A pole-mounted fuse cutout for 15 kV hangs from one earthed pin, with a live terminal above it and another below. This body holds all three apart.

- Datum: the vertical axis at mid-height. The pin is an 18 mm rod that enters level from behind and ends 8 mm past the axis.
- At each end an 18 mm rod lies on the axis, from 110 to 172 mm from mid-height, then turns level and leaves forward.
- None of the rods may pull out or turn.
- The fuse tube is 25 mm across and stands parallel, its axis 171 mm in front.
- Withstand a 125 kV lightning impulse from pin to terminal.
- Loads: 200 N backward, 238 mm above the pin, together with 104 N up at the top end, 171 mm in front of the axis.
- Rain, frost and sun, -40 to +40 °C.
- The whole cutout may weigh 8 kg, and cost matters.
- 30,000 a year.

Silicone rubber on a glass-fibre rod would be lighter, but it needs a mould and its surface ages under leakage currents. I choose porcelain, turned from an extruded blank, glazed and fired.

The rods are cemented into blind cavities, 32 mm across at the ends and 26 at the pin. Ring grooves 2 mm deep lock the cement. Two flutes stop turning at the pin, and a forward notch does so at each end. Firing may scatter sizes by 3%, about 5 mm between pin and end rod, so each notch is cut 8 mm deeper than its rod needs.

The core is 63 mm across. Beside the middle barrel it sees 200 N x 206 mm + 104 N x 171 mm = 59 N m, or 2.4 MPa. The barrel is 81 mm across, which leaves 27.5 mm of wall in front of the pin's cavity where the bare core would leave 18.5.

Ten sheds 88 mm across lengthen the surface path. I estimate 240 mm from pin to either end. The impulse is still to be tested.

The model, in FreeCAD:

```python
"""Insulator."""

import math

import FreeCAD as App
import Part
from FreeCAD import Vector

HALF_LENGTH = 187
CORE_R, SHED_R, RIB_R, MID_R, END_R = 31.5, 44, 37, 40.5, 35.5
SHEDS, FIRST_SHED, SHED_PITCH, RIB_Z = 5, 43, 19, 136
MID_HALF, END_FROM, CROWN_R = 28, 150, 9
END_CAVITY, MID_CAVITY, CEMENT_DEPTH = 32, 26, 50
END_LEVEL, MID_LEVEL = 155, 37  # where the rods' corrugated ends begin, from the insulator's centre
KEY_R, KEY_DEPTH, KEY_PITCH = 4, 2, 18  # grooves that lock the cement in the porcelain


def cavity(d, mouth):
    """A sanded blind hole with two ring grooves, from its floor up to a mouth above the rod's corrugated end"""
    room = Part.makeCylinder(d / 2, mouth + CEMENT_DEPTH, Vector(0, 0, -CEMENT_DEPTH))
    grooves = [Part.makeTorus(d / 2 + KEY_DEPTH - KEY_R, KEY_R, Vector(0, 0, z)) for z in (-KEY_PITCH, -2 * KEY_PITCH)]
    return room.multiFuse(grooves).removeSplitter()


def end_cavity():
    """The insert leaves through a notch, which also keeps its cement from turning."""
    r, mouth = END_CAVITY / 2, HALF_LENGTH - END_LEVEL
    hole = cavity(END_CAVITY, mouth)
    bottom = Part.Arc(Vector(0, -r, r), Vector(0, 0, 0), Vector(0, r, r)).toShape()
    sides = Part.makePolygon([Vector(0, r, r), Vector(0, r, mouth), Vector(0, -r, mouth), Vector(0, -r, r)])
    notch = Part.Face(Part.Wire([bottom] + sides.Edges)).extrude(Vector(SHED_R, 0, 0))
    return notch.fuse(hole).removeSplitter()


def pin_cavity(mouth):
    """Two flutes keep the insulator from turning on its pin"""
    hole = cavity(MID_CAVITY, mouth)
    x = MID_CAVITY / 2 - 1
    flutes = [Part.makeCylinder(KEY_R, mouth + CEMENT_DEPTH, Vector(side * x, 0, -CEMENT_DEPTH)) for side in (1, -1)]
    return hole.multiFuse(flutes).removeSplitter()


def corner_radius(z):
    """Fillet radius of the profile's corner at height z"""
    if abs(z) == MID_HALF:
        return 7
    if z == HALF_LENGTH:
        return CROWN_R
    if z == -HALF_LENGTH:
        return 5
    return 3.5


upper = end_cavity().translated(Vector(0, 0, END_LEVEL))
lower = upper.rotated(Vector(0, 0, 0), Vector(1, 0, 0), 180)
pin = pin_cavity(SHED_R - MID_LEVEL).translated(Vector(0, 0, MID_LEVEL)).rotated(Vector(0, 0, 0), Vector(0, 1, 0), -90)
rooms = [upper, lower, pin]

half = [(MID_R, MID_HALF), (CORE_R, MID_HALF + 4)]
for z in range(FIRST_SHED, FIRST_SHED + SHEDS * SHED_PITCH, SHED_PITCH):
    half += [(CORE_R, z - 5.5), (SHED_R, z - 3.2), (SHED_R, z + 3.2), (CORE_R, z + 5.5)]
half += [(CORE_R, RIB_Z - 5), (RIB_R, RIB_Z - 3), (RIB_R, RIB_Z + 3), (CORE_R, RIB_Z + 5), (CORE_R, END_FROM - 4.5), (END_R, END_FROM)]
half += [(END_R, HALF_LENGTH), (0, HALF_LENGTH)]
points = [Vector(r, 0, -z) for r, z in half[::-1]] + [Vector(r, 0, z) for r, z in half]

# every corner off the axis is rounded with an arc
profile = []
last = points[0]
for before, corner, after in zip(points, points[1:], points[2:]):
    radius = corner_radius(corner.z)
    to_before = (before - corner).normalize()
    to_after = (after - corner).normalize()
    half_angle = to_before.getAngle(to_after) / 2
    setback = radius / math.tan(half_angle)
    start = corner + to_before * setback
    end = corner + to_after * setback
    middle = corner + (to_before + to_after).normalize() * (radius / math.sin(half_angle) - radius)
    profile += [Part.LineSegment(last, start).toShape(), Part.Arc(start, middle, end).toShape()]
    last = end
profile += [Part.LineSegment(last, points[-1]).toShape(), Part.LineSegment(points[-1], points[0]).toShape()]

body = Part.Face(Part.Wire(profile)).revolve(Vector(0, 0, 0), Vector(0, 0, 1), 360)

result = body.cut(rooms).removeSplitter()
Part.show(result)
```
